On a welding robot the 7 kg wire feeder is at welding potential, up to about 100 V, and must not touch the steel shelf that carries it. This part lies between the feeder's underside, 207 by 168 mm, and the 8 mm thick shelf, which is 160 mm wide and ends 65 mm past the centre of the screws. Four M6 screws at 100 by 110 mm, the longer pitch across the shelf, pass through with 5 kN each; bushes with 24 mm flanges already insulate them from the shelf. The place sees dust and splashes, and 300 sets are built a year.

Any solid plastic sheet stops 100 V; what matters is that dust can't bridge the gap and that the screws stay tight. Acetal takes up hardly any water and creeps little.

A 3 mm plate holds feeder and shelf that far apart everywhere, also where the feeder overhangs the plate. It measures 130 by 160 mm, which reaches the shelf's free end and leaves at least 15 mm from each hole's centre to an edge.

From the 24 mm flange the screw's load widens through the 8 mm shelf to a circle of about 40 mm. There 5 kN gives less than 5 MPa, which acetal bears for years.

The screws are insulated in the shelf, so the plate needs only plain 6.6 mm holes. A laser cuts it from sheet, with 8 mm corner radii.

CAD program (CadQuery, mm):

```python
"""Feeder insulator."""

import cadquery as cq

CLEARANCE = {3: 3.4, 4: 4.5, 5: 5.5, 6: 6.6, 8: 9, 10: 11, 12: 13.5, 16: 18}  # ISO 273

INSULATOR, INSULATOR_T = (130, 160, 8), 3  # plate under the feeder
FEEDER_BOLTS = (6, 100, 110)  # M size, spacing in x and y

w, h, r = INSULATOR
m, dx, dy = FEEDER_BOLTS

result = (
    cq.Workplane("XY")
    .box(w, h, INSULATOR_T, centered=(True, True, False))
    .edges("|Z")
    .fillet(r)
    .faces(">Z")
    .workplane(origin=(0, 0, INSULATOR_T))
    .rarray(dx, dy, 2, 2)
    .hole(CLEARANCE[m])
)
```
